Between shoulder and elbow of a toy robot sits a short upper arm in two halves. This is the outer half, used on both arms, so 200,000 a year. Measure from the shoulder pin's centre, in mm.
- Shoulder: a 4.3 pin runs fore and aft. The cap's slot is 9.6 wide along the pin, and its stops lie 4.53 from the pin's axis; the arm lifts sideways from 0 to 90 degrees between them. O-rings bear on the arm's front and rear faces, which must lie 4.5 from the centre.
- Elbow: 32 below, a 4.3 pin runs across. The forearm's cheeks are 9.3 apart. Each has a stop lug at radius 3.4 to 5.2, 45 degrees wide and 2.2 deep; with the arm straight it lies 17.5 to 62.5 degrees behind straight down. The elbow bends 80 degrees forward.
- A 1.5 thick O-ring of 4 mm bore round the elbow pin brakes it.
- The inner half meets it on the arm's middle plane. Its one screw runs across, 20.5 below the shoulder pin.
- Torque test: 0.34 N m at either joint.

The stops at the shoulder bear on the stem, and a seam down its middle would be prised open there. So this half has the whole stem with a closed eye, and the inner half only covers the rest. It is moulded in ABS, and one slide draws the eye, which is 4.4 mm at its tight end.

The stem is 9 mm square, cored from the inner side to 2.2 mm walls so that it doesn't sink. At the stop 0.34 N m bends this channel with about 5 MPa. Two ribs carry it on through the hollow biceps, which has 1.6 walls.

The elbow's knuckle is 13 mm across, and this half of it is 4.5 thick, 0.15 clear of the forearm's cheek. Its curved slot sweeps 125 degrees, 80 for the bend and 45 for the lug, so it is the elbow's stop both ways. Half of a 2 mm wide groove round the pin's bore holds the O-ring.

One boss with a short spigot takes the 2 mm screw from the inner half.

The model, in build123d:

```python
"""Upper arm outer."""

import math
from bisect import bisect
from functools import cache
from itertools import accumulate
from build123d import *

THIN_WALL = 1.6
SKIN_DRAFT, DRAFT, CORE_DRAFT = 2.0, 1.0, 0.6
SHUT_OFF = 3  # the lean of a window's edge, where the core shuts on the cavity
GRIP = 2.8  # how far inside its tip a boss's tapered hole has its stated size
RUN = 0.25
CLOSE = 0.1  # running play of the eye on the shoulder pin, at the eye's tight end
SMALL = dict(d=2.0, length=6, pilot=1.55, boss=4.2, well=4.2, seat=1.9)
LEAD_IN = 0.3  # at the mouth of a boss's hole whose level is given; this part has none
SPIGOT, SPIGOT_SLOT = 0.7, 0.25  # each boss stands this far into the other half, and a slotted seat is drawn out this far each way
ELBOW_RANGE = 80
ELBOW = -32
BICEP = [(-25.6, -7, 7, 8.3, 2.5, 2.5), (-23, -9.3, 9.3, 8.7, 3, 3), (-18.5, -9.3, 9.3, 8.7, 3, 3), (-15.5, -6.5, 6.5, 6.5, 2.5, 2.5)]
STEM = 4.5
STEM_END, STEM_WALL = -17.3, 2.2
ARM_PIN = 4.3
RING_SQUEEZED = 1.15
RING_GROOVE_W = 2
ELBOW_R = 6.5
ELBOW_H = 4.5
ELBOW_STOP_R, ELBOW_STOP = (3.4, 5.2), 45  # the stop lug's radii and its degrees
BICEP_SCREW = (0, -20.5)
SIDE = Plane.YZ
FRONT = Plane.XZ
STEEL = {"core": [], "cavity": []}  # what each half of the mould must form, for the toolmaker


def tan(angle):
    return math.tan(math.radians(angle))


def polar(r, angle, about=(0, 0)):
    return about[0] + r * math.cos(math.radians(angle)), about[1] + r * math.sin(math.radians(angle))


def rect(a0, a1, s0, s1):
    return [(a0, s0), (a1, s0), (a1, s1), (a0, s1)]


def moved(points, by, angle=0):
    return [polar(math.hypot(a, s), math.degrees(math.atan2(s, a)) + angle, by) for a, s in points]


def inset(points, by):
    """A counter-clockwise polygon with every side moved inward."""
    out = []
    for p, q, r in zip(points[-1:] + points, points, points[1:] + points[:1]):
        m, n = (Vector(u[1] - v[1], v[0] - u[0]).normalized() for u, v in ((p, q), (q, r)))
        shift = (m + n) * (by / (1 + m.dot(n)))
        out.append((q[0] + shift.X, q[1] + shift.Y))
    return out


def corners(points, r):
    """The circles that round a counter-clockwise polygon's corners; hollow corners get a negative radius."""
    turns = [math.copysign(r, (q[0] - p[0]) * (t[1] - q[1]) - (q[1] - p[1]) * (t[0] - q[0])) for p, q, t in zip(points[-1:] + points, points, points[1:] + points[:1])]
    return [(*inset(points, turn)[k], turn) for k, turn in enumerate(turns)]


def belt(circles):
    """The outline that a belt takes round these circles, counter-clockwise."""
    ways = [math.degrees(math.atan2(b[1] - a[1], b[0] - a[0]) - math.acos((a[2] - b[2]) / math.dist(a[:2], b[:2]))) for a, b in zip(circles, circles[1:] + circles[:1])]
    edges = []
    for k, (c, d) in enumerate(zip(circles, circles[1:] + circles[:1])):
        sweep = (ways[k] - ways[k - 1]) % 360 - 360 * (c[2] < 0)
        edges.append(Edge.make_three_point_arc(*(polar(c[2], ways[k - 1] + sweep * f, c) for f in (0, 0.5, 1))))
        edges.append(Edge.make_line(polar(c[2], ways[k], c), polar(d[2], ways[k], d)))
    return Wire(edges)


def slab(plane, shape, h0, h1, draft=DRAFT, r=0):
    """A prism with this outline (points, or circles for a belt) at height h0, which narrows by the draft toward h1."""
    shape = corners(shape, r) if r else shape
    wire = lambda by: belt([(a, s, radius - by) for a, s, radius in shape]) if len(shape[0]) == 3 else Wire.make_polygon(inset(shape, by))
    if not draft:
        return Solid.extrude(Face(plane.offset(h0) * wire(0)), plane.z_dir * (h1 - h0))
    return Solid.make_loft([plane.offset(h0) * wire(0), plane.offset(h1) * wire(abs(h1 - h0) * tan(draft))], ruled=True)


def peg(plane, at, d, h0, h1, draft=DRAFT):
    """A round post, d across at height h0, which narrows by the draft toward h1."""
    base, length = Plane(plane.from_local_coords((*at, h0)), plane.x_dir.rotate(Axis((0, 0, 0), plane.z_dir), 100), plane.z_dir * (h1 - h0)), abs(h1 - h0)
    return Solid.make_cone(d / 2, d / 2 - length * tan(draft), length, base) if draft else Solid.make_cylinder(d / 2, length, base)


def bore(plane, at, d, mouth, level, floor):
    """A cored hole that is d across at this level, and narrows from its mouth to its floor."""
    return peg(plane, at, d + 2 * abs(level - mouth) * tan(CORE_DRAFT), mouth, floor, CORE_DRAFT)


def lead_in(plane, at, d, mouth, way):
    """The chamfer at the mouth of a hole that runs this way from it."""
    return peg(plane, at, d + 2 * LEAD_IN + 0.2, mouth - way * 0.1, mouth + way * (LEAD_IN + 0.15), 45)


def notch(plane, outline, side, depth):
    """An opening in a half shell's wall that has this outline at its floor, and widens toward the parting face so that the steel shuts off."""
    return slab(plane, outline, side * depth, -side, -SHUT_OFF)


def spindle(plane, shape, low, high, at=0, draft=DRAFT, r=0):
    """A prism that is widest on the parting plane at height at, and is drafted both ways."""
    return slab(plane, shape, at, high, draft, r) + slab(plane, shape, at, low, draft, r)


def turned(profile, at=Plane.XY, angle=360):
    """A profile of (radius, height) revolved about the plane's normal, starting from its x direction."""
    return at * Solid.revolve(Face(Wire.make_polygon([(r, 0, z) for r, z in profile])), angle, Axis.Z)


def sector(plane, about, r0, r1, start, end, h0, h1):
    base = Plane(plane.from_local_coords((*about, 0)), plane.x_dir.rotate(Axis((0, 0, 0), plane.z_dir), start), plane.z_dir)
    return turned(rect(r0, r1, h0, h1), base, end - start)


def through(rows, s):
    """The row at s, on curves that pass through the given rows and never overshoot them."""
    s = min(max(s, rows[0][0]), rows[-1][0])
    k = min(bisect([r[0] for r in rows], s), len(rows) - 1) - 1
    rate = lambda i: [(v - u) / (rows[i + 1][0] - rows[i][0]) for u, v in zip(rows[i], rows[i + 1])]
    slope = lambda i: [2 * p * q / (p + q) if p * q > 0 else 0 for p, q in zip(rate(max(i - 1, 0)), rate(min(i, len(rows) - 2)))]
    step = rows[k + 1][0] - rows[k][0]
    t = (s - rows[k][0]) / step
    return [(1 + 2 * t) * (1 - t) ** 2 * a + t * (1 - t) ** 2 * step * p + t * t * (3 - 2 * t) * b + t * t * (t - 1) * step * q for a, b, p, q in zip(rows[k], rows[k + 1], slope(k), slope(k + 1))]


def hull(plane, rows, side, wall=0.0, soft=3.0, crown=0.08, lying=False, count=20):
    """One half of a sculpted link, lofted through its rows, with bevels rounded over soft (0: all round) and a crowned face.
    With a wall it is the room inside, which runs past the parting face; a negative wall grows it. lying: the rows run along the plane's first axis."""
    rows = [(*r[:4], *(v for c in r[4:] for v in (c if isinstance(c, tuple) else (c, c)))) for r in rows]
    lean, floor = tan(SKIN_DRAFT), -1.5 * bool(wall)

    @cache
    def sides(s):
        _, a0, a1, h, p0, q0, p1, q1 = through(rows, s)
        h -= crown * (a1 - a0 - p0 - p1) / 2
        points = [Vector(a, v) for a, v in ((a0, 0), (a0 + lean * (h - q0), h - q0), (a0 + p0, h), (a1 - p1, h), (a1 - lean * (h - q1), h - q1), (a1, 0))]
        return [(Vector(u.Y - v.Y, v.X - u.X).normalized(), (u + v) / 2) for u, v in zip(points, points[1:])]

    def polygon(s):
        near = [(sides(round(s + wall * f, 2)), wall * math.sqrt(1 - f * f)) for f in (-0.95, -0.8, -0.6, -0.3, 0, 0.3, 0.6, 0.8, 0.95)]
        lines = [(n, (min if wall > 0 else max)(n.dot(there[k][1]) - by for there, by in near)) for k, (n, _) in enumerate(sides(round(s, 2)))]
        lines = [(Vector(0, -1), -floor), *lines, (Vector(0, -1), -floor)]
        cross = lambda m, d, n, e: Vector(d * n.Y - e * m.Y, m.X * e - n.X * d) / (m.X * n.Y - m.Y * n.X)
        for k in (2, 4):  # a bevel keeps some width
            lines[k] = lines[k][0], min(lines[k][1], lines[k][0].dot(cross(*lines[k - 1], *lines[k + 1])) - 0.35)
        points = [cross(*u, *v) for u, v in zip(lines, lines[1:])]
        return [*points[:3], (points[2] + points[3]) / 2 + Vector(0, crown * (points[3].X - points[2].X) / 2), *points[3:]]

    def section(s):
        points = polygon(s)
        flank = lambda p, q: p + (q - p) * min(soft / (q - p).length, 1 / 3)
        poles = [points[0], *(v for p, q, r in zip(points, points[1:], points[2:]) for v in ((flank(q, p), q, flank(q, r)) if soft else (q,))), points[-1]]
        shear = lean * (max(0, 1 - (s - first) / 4) - max(0, 1 - (last - s) / 4))  # the end faces have draft too
        poles = [plane.from_local_coords((*(p.X, s + shear * p.Y)[::-1 if lying else 1], side * p.Y)) for p in poles]
        return Wire([Edge.make_bspline(poles, [0] * 3 + list(range(len(poles) - 2)) + [len(poles) - 3] * 3, 3), Edge.make_line(poles[-1], poles[0])])

    first, last = rows[0][0] + wall, rows[-1][0] - wall
    fine = [first + (last - first) * k / 60 for k in range(61)]
    shapes = [polygon(s) for s in fine]
    run = [0, *accumulate(math.hypot(fine[1] - fine[0], 1.5 * max((p - q).length for p, q in zip(u, v))) for u, v in zip(shapes, shapes[1:]))]
    steps = [(min(bisect(run, at), 60) - 1, at) for at in (run[-1] * k / (count - 1) for k in range(count))]
    return Solid.make_loft([section(fine[k] + (fine[1] - fine[0]) * (at - run[k]) / (run[k + 1] - run[k])) for k, at in steps])


def hollow(rooms, *features):
    """Hollows the part, and leaves these bosses and ribs standing in it."""
    room = rooms[0].fuse(*rooms[1:]) if rooms[1:] else rooms[0]
    add(room.cut(*features) if features else room, mode=Mode.SUBTRACT)


def cut(*tools, steel=None):
    """Takes these away; steel names the half of the mould that forms them."""
    if steel:
        STEEL[steel] += tools
    add(list(tools), mode=Mode.SUBTRACT)


def boss(plane, at, side, d, hole, tip=0, level=0):
    """A hollow post that stands on the wall and ends at the height tip; its hole has its size at that level, or else just inside the tip."""
    post = peg(plane, at, d, side * (tip or -2), side * 32, -CORE_DRAFT) - bore(plane, at, hole, -3 * side, side * (level or tip + GRIP), side * 33)
    return post - lead_in(plane, at, hole, side * tip, side) if level else post


def bosses(plane, spots, side, screw):
    return [boss(plane, at, side, screw["boss"], screw["pilot"]) for at in spots]


def spigots(plane, spots, side, screw):
    return [peg(plane, at, screw["boss"] - 0.8, 0, -side * SPIGOT, 0) - peg(plane, at, screw["pilot"] + 0.2, -1, 1, 0) for at in spots]


def tubes(plane, spots, side, screw, tip=0):
    return [peg(plane, at, screw["well"] + 2.4, side * (tip or -2), side * 32, -CORE_DRAFT) for at in spots]


def spigot_seat(plane, at, side, screw, datum):
    d = screw["boss"] - 0.7
    if datum in (None, at):
        return peg(plane, at, d, -side, side * (SPIGOT + 0.1), 0)
    along = math.degrees(math.atan2(at[1] - datum[1], at[0] - datum[0]))
    return slab(plane, [(*polar(k * SPIGOT_SLOT, along, at), d / 2) for k in (1, -1)], -side, side * (SPIGOT + 0.1), 0)


def screw_wells(plane, spots, side, screw, seat=None, datum=None):
    """Wells for the heads, holes for the shanks, and, on the parting face, seats for the spigots.
    datum: the one round fit that locates two large halves; the other seats are slots that point at it, and the holes are wider, so the halves may shrink unequally."""
    floor, play = screw["seat"] if seat is None else seat, 0.4 if datum else 0.2
    cut(*[peg(plane, at, screw["well"], side * floor, side * 34, -CORE_DRAFT) for at in spots], steel="cavity")
    cut(*[peg(plane, at, screw["d"] + play, side * (floor - 2.6), side * (floor + 0.5), 0) for at in spots])
    if seat is None:
        cut(*[spigot_seat(plane, at, side, screw, datum) for at in spots])


ELBOW_AT = (0, ELBOW)


@cache
def biceps(side, wall=0):
    return hull(SIDE, BICEP, side, wall, soft=1.5, count=10)


def eye_bore(reach=6):
    return peg(FRONT, (0, 0), ARM_PIN + CLOSE, -STEM - 0.5, reach, -CORE_DRAFT)


def upper_arm_half(side):
    """The same on both arms: the biceps and the elbow's knuckle. The outer half also has the whole stem, with its closed eye in the shoulder cap, so no seam crosses what bears on the stops."""
    swept, hollow_w = (ELBOW_RANGE + ELBOW_STOP) / 2, STEM - STEM_WALL
    with BuildPart() as half:
        add([biceps(side), slab(SIDE, [(*ELBOW_AT, ELBOW_R), (0, ELBOW + 7, 4.4)], 0, side * ELBOW_H)])
        if side > 0:
            ribs = [slab(SIDE, rect(*sorted((k * (STEM - 1.3), k * (STEM - 0.2))), BICEP[0][0], STEM_END + 1), -2, 12, -CORE_DRAFT) for k in (1, -1)]  # carry the stem on through the biceps
            hollow([biceps(side, THIN_WALL)], *bosses(SIDE, [BICEP_SCREW], side, SMALL), *ribs)
            add([slab(FRONT, [(0, 0, STEM), (0, STEM_END - 1, STEM)], -6, 6, 0) & spindle(SIDE, rect(-STEM, STEM, STEM_END, 6), -6, 6, 0, CORE_DRAFT), *spigots(SIDE, [BICEP_SCREW], side, SMALL)])
            cut(slab(SIDE, rect(-hollow_w, hollow_w, STEM_END + STEM_WALL, -STEM), -STEM - 1, hollow_w, CORE_DRAFT, 0.8), steel="core")
            cut(eye_bore())
        else:
            tie = slab(SIDE, moved(rect(-2.4, 2.4, -5, -2), BICEP_SCREW), 2, -12, -CORE_DRAFT)  # joins the screw's tube to the wall
            hollow([biceps(side, THIN_WALL)], *tubes(SIDE, [BICEP_SCREW], side, SMALL), tie)
            cut(slab(SIDE, rect(-STEM - 0.06, STEM + 0.06, STEM_END - 0.06, BICEP[-1][0] + 1), 1, -STEM - 0.05, CORE_DRAFT) & notch(SIDE, rect(-9, 9, ELBOW, BICEP[-1][0] - 0.1), side, STEM + 0.5), steel="core")
            screw_wells(SIDE, [BICEP_SCREW], side, SMALL)
        cut(peg(SIDE, ELBOW_AT, ARM_PIN + RUN, side * (ELBOW_H + 0.1), -side, -CORE_DRAFT), peg(SIDE, ELBOW_AT, ARM_PIN - 0.1 + 2 * RING_SQUEEZED, -RING_GROOVE_W / 2, RING_GROOVE_W / 2, 0), steel="core")
        cut(sector(SIDE, ELBOW_AT, ELBOW_STOP_R[0] - 0.2, ELBOW_STOP_R[1] + 0.2, -90 - swept, -90 + swept, side * (ELBOW_H - 2.4), side * 6), steel="cavity")
    return half.part


@cache
def make_upper_arm_outer():
    return upper_arm_half(1)


result = make_upper_arm_outer()
```
